- Closes the battery room in the side of a robot's base and carries the battery board, so that both come out together.
- All positions are from the centre of the room's window, which is 196 × 88 mm in a flat, upright iron face about 250 × 143 mm.
- The face has six M5 threads: four on a 224 × 112 mm rectangle, and two on the upright centre line at ±56 mm.
- A soft seal lies between face and plate; spacer rings at the screws hold the gap at 2 mm.
- The board is 100 × 64 mm, with four holes for M3 on 90 × 54 mm. It sits centred inside the room, with at least 10 mm free behind it.
- The cells are changed every few years by a fitter with a hex key.
- Coolant mist and iron dust outside, IP54. 300 a year.

A flat plate does both jobs. I cut it by laser from 4 mm S235: 244 × 132 mm with 8 mm corners, which laps the window by 24 mm at the ends and 22 mm along the sides. That is room for a seal and for the screws within it. The plate is stiff enough to press the seal between screws 112 mm apart, and needs no bent rim.

Six 5.5 mm holes match the threads in the base. For the board I drill four 4.2 mm holes on 90 × 54 mm, which take self-clinching M3 standoffs 16 mm long. They are of the blind kind, so no screw hole opens to the outside, and the board can be unscrewed from the plate on a bench. Their length counts from the outside of the plate, so they leave 12 mm between plate and board. Standoffs 12 mm long would leave only 8 mm, 2 mm less than the brief asks for.

Powder coating protects the steel from coolant.

CAD program (CadQuery, mm):

```python
"""Battery plate."""

import cadquery as cq

CLEARANCE = {5: 5.5}


def corners(width, height):
    return tuple((sx * width / 2, sy * height / 2) for sx in (-1, 1) for sy in (-1, 1))


COVER_SHEET = 4
BATTERY_SCREWS = [*corners(224, 112), (0, -56), (0, 56)]
BATTERY_COVER = (244, 132)
BOARD_HOLES = corners(90, 54)
STANDOFF = 4.2  # its hole

plate = (
    cq.Workplane("XY")
    .box(*BATTERY_COVER, COVER_SHEET, centered=(True, True, False))
    .edges("|Z")
    .fillet(8)
)
screw_holes = cq.Workplane("XY").pushPoints(BATTERY_SCREWS).circle(CLEARANCE[5] / 2).extrude(COVER_SHEET)
board_holes = cq.Workplane("XY").pushPoints(BOARD_HOLES).circle(STANDOFF / 2).extrude(COVER_SHEET)

result = plate.cut(screw_holes).cut(board_holes)
```
